Fingers and leaves must be kept out of a belt drive on a robot's shoulder, where pulleys of 49 and 22 mm flange diameter run 90.5 mm apart. Heights count from the motor mount's outer face: the pulleys fill 1 to 10 mm, their end washers and screws reach 13.8 mm at 12 mm diameter, and a fixed upright under the large pulley ends 1 mm below the datum. The upright's edge lies 43 mm from the large pulley's axis; the mount begins 48.5 mm from it, slanting back to 55 mm at the guard's walls, and between the two the arm's side plate lies 16 mm down. A home switch stands through the upright 33 mm from the same axis, behind the guard's large end, and its nut, 8 mm across flats, reaches 1.5 mm above the datum. Two hexagonal posts, 5.5 mm across flats and 12 mm high with M3 threads, stand on the mount 20 mm from the small pulley's axis toward the large one and 17.5 mm to each side. The mount slides up to 1.5 mm either way to tension the belt, which is 285 mm long. The guard travels with the arm, takes only knocks from stems and hands, and is made 30 times a year.

The guard is fixed only at the motor end and reaches over the large pulley, so it must hold its shape as a cantilever. I pocket it from 6061-T6 flat bar, with 2 mm walls and a 2.5 mm top. No tool has to be paid for at 30 a year.

Its plan follows the drive: a 28 mm radius at the large pulley and 22.5 mm at the small one, joined by tangents. Inside, the large flange has about 1.5 mm of room. The guard slides with the mount, and 1.5 mm outward would use that up; but it would also stretch the belt by 3 mm in 285, so tensioning takes only a few tenths. Outside, the switch's nut clears the wall by 0.4 mm at a corner and 1 mm at a flat, so it is locked with a flat toward the pulley. The small end is wider than its pulley needs because the posts must fit between belt and wall.

The pocket is 12 mm deep and stands on a 1 mm floor, which leaves 3 mm over the pulleys. The end screws stand higher, so a 17 mm hole over each lets them in. They stay 1.7 mm below the outer face, and the whole guard, with its floor, is only 15.5 mm high.

The outer edge is rounded to 1 mm, so that stems slide off.

The floor keeps fingers out from below. Without it the underside would be open between the upright and the mount, 20 mm wide at the walls and 13 mm under the belt, and a 12 mm finger would reach the belt. I ask the motor mount's designer for it: a 1 mm aluminium sheet in the guard's outline, clamped on the mount under the posts and walls, with a 26 mm hole round the small pulley and two of 3.4 mm for the posts' threads. Its end lies 30 mm from the large pulley's axis, so it overlaps the upright by 4 mm at the walls and more between them. The sheet passes 1 mm over the upright and 1.5 mm under the belt, and lifts the guard by 1 mm. It is a piece of its own because it lies under the belt: it goes on over the small pulley before the belt does, and the posts then hold it. The drive must not run without it.

The model, in OpenSCAD:

```openscad
// Shoulder belt cover.

$fn = 192;

CLEAR_3 = 3.4;
SHOULDER_BELT = 90.5;
SHOULDER_COVER_R = [28, 22.5];
SHOULDER_POSTS = [[-20, -17.5], [-20, 17.5]];
BELT_COVER_WALL = 2;
BELT_COVER_TOP = 2.5;
BELT_COVER_DEEP = 11;
BELT_COVER_HOLE = 17;
BELT_COVER_EDGE = 1;

deep = BELT_COVER_DEEP + 1;
r1 = SHOULDER_COVER_R[0];
r2 = SHOULDER_COVER_R[1];
eps = 0.01;

// Hole through the top wall.
module drilled(d) {
    translate([0, 0, deep - eps])
        cylinder(d = d, h = BELT_COVER_TOP + 2 * eps);
}

// Two circles and the tangents between them.
module belt_run(r1, r2, centres) {
    hull() {
        circle(r1);
        translate([centres, 0]) circle(r2);
    }
}

// Disc with a rounded top edge.
module rounded_disc(r, h, edge) {
    rotate_extrude()
        polygon(concat(
            [[0, 0], [r, 0]],
            [for (i = [0:16])
                let (a = 90 * i / 16)
                [r - edge + edge * cos(a), h - edge + edge * sin(a)]],
            [[0, h]]
        ));
}

// z = 0 lies on the floor sheet, 1 mm above the mount
difference() {
    hull() {
        rounded_disc(r1, deep + BELT_COVER_TOP, BELT_COVER_EDGE);
        translate([SHOULDER_BELT, 0, 0])
            rounded_disc(r2, deep + BELT_COVER_TOP, BELT_COVER_EDGE);
    }

    translate([0, 0, -eps])
        linear_extrude(deep + eps)
            belt_run(r1 - BELT_COVER_WALL, r2 - BELT_COVER_WALL, SHOULDER_BELT);

    for (x = [0, SHOULDER_BELT])
        translate([x, 0, 0]) drilled(BELT_COVER_HOLE);

    translate([SHOULDER_BELT, 0, 0])
        for (p = SHOULDER_POSTS)
            translate(p) drilled(CLEAR_3);
}
```
